- Adjusts a rubber track: turned by spanner, it pushes a threaded plunger toward the idler.
- Datum: front face of a fixed block, 15 mm thick, with a plain 12.2 mm hole. The part pushes back against this face.
- Plunger: M12 thread, 30 mm long. Its near end travels from 20.5 to 50.5 mm in front of the block. Beyond it is a spring with 18 mm inside.
- Behind the block: a 2.5 mm washer and an M12 locking nut, 14.4 high, fix the setting.
- Thrust 810 N from the spring, and up to 2,600 N from the track when the drive reverses at its peak.
- Reached from the side between two plates, in mud.
- Yearly need: 200.

The spanner has to work in front of the block, because the locknut occupies the back. Hexagon bar gives the grip for nothing: I leave 12 mm of it, 19 across flats, as a collar, and turn an M12 thread on both sides. The collar's rear face takes the thrust on the block.

Forward, the screw reaches 70 mm. With the plunger fully out, its thread lies between 50.5 and 80.5, so 19.5 mm stay engaged, more than one and a half diameters. With the plunger fully back, the tip stands 19.5 mm inside the spring, which has room for it. The thread starts 5 mm from the collar, at 17 mm, before the plunger's nearest position.

Backward, 36 mm passes the block, washer and nut, 31.9 in all, with 4 to spare. At 2,600 N the M12 core sees only 34 MPa, so C45 is chosen for threads and flats that survive a spanner. It is zinc plated.

CAD program (build123d, mm):

```python
"""Tension screw. Origin on the block's front face, z toward the idler"""

from build123d import *

def near(builder, *points):
    return [builder.vertices().sort_by_distance(Vector(*p))[0] for p in points]


def outline(corners):
    """A closed outline through corners (x, y) or (x, y, radius)."""
    turn = sum(a[0] * b[1] - a[1] * b[0] for a, b in zip(corners, corners[1:] + corners[:1]))
    with BuildSketch() as s:
        Polygon(*[c[:2] for c in corners[::1 if turn > 0 else -1]], align=None)
        for radius in sorted({c[2] for c in corners if len(c) > 2}):
            fillet(near(s, *[c[:2] for c in corners if c[2:] == (radius,)]), radius)
    return s.sketch


def turned(corners):
    """The half section of a turned piece through corners (diameter, z) or (diameter, z, chamfer)."""
    points = []
    for k, (d, z, *cut) in enumerate(corners):
        here = Vector(d / 2, z)
        beside = [Vector(c[0] / 2, c[1]) for c in (corners[k - 1], corners[(k + 1) % len(corners)])]
        points += [here + (p - here).normalized() * cut[0] for p in beside] if cut else [here]
    return Plane.XZ * outline([(p.X, p.Y) for p in points])


SCREW_COLLAR, SCREW_TAIL, SCREW_TIP = 12, 36, 70

with BuildPart() as screw:
    with BuildSketch():
        RegularPolygon(19 / 2, 6, major_radius=False)
    extrude(amount=SCREW_COLLAR)
    revolve(turned([(0, -SCREW_TAIL), (12, -SCREW_TAIL, 1.2), (12, SCREW_TIP, 1.2), (3, SCREW_TIP), (0, SCREW_TIP - 2.6)]))  # M12

result = screw.part
```
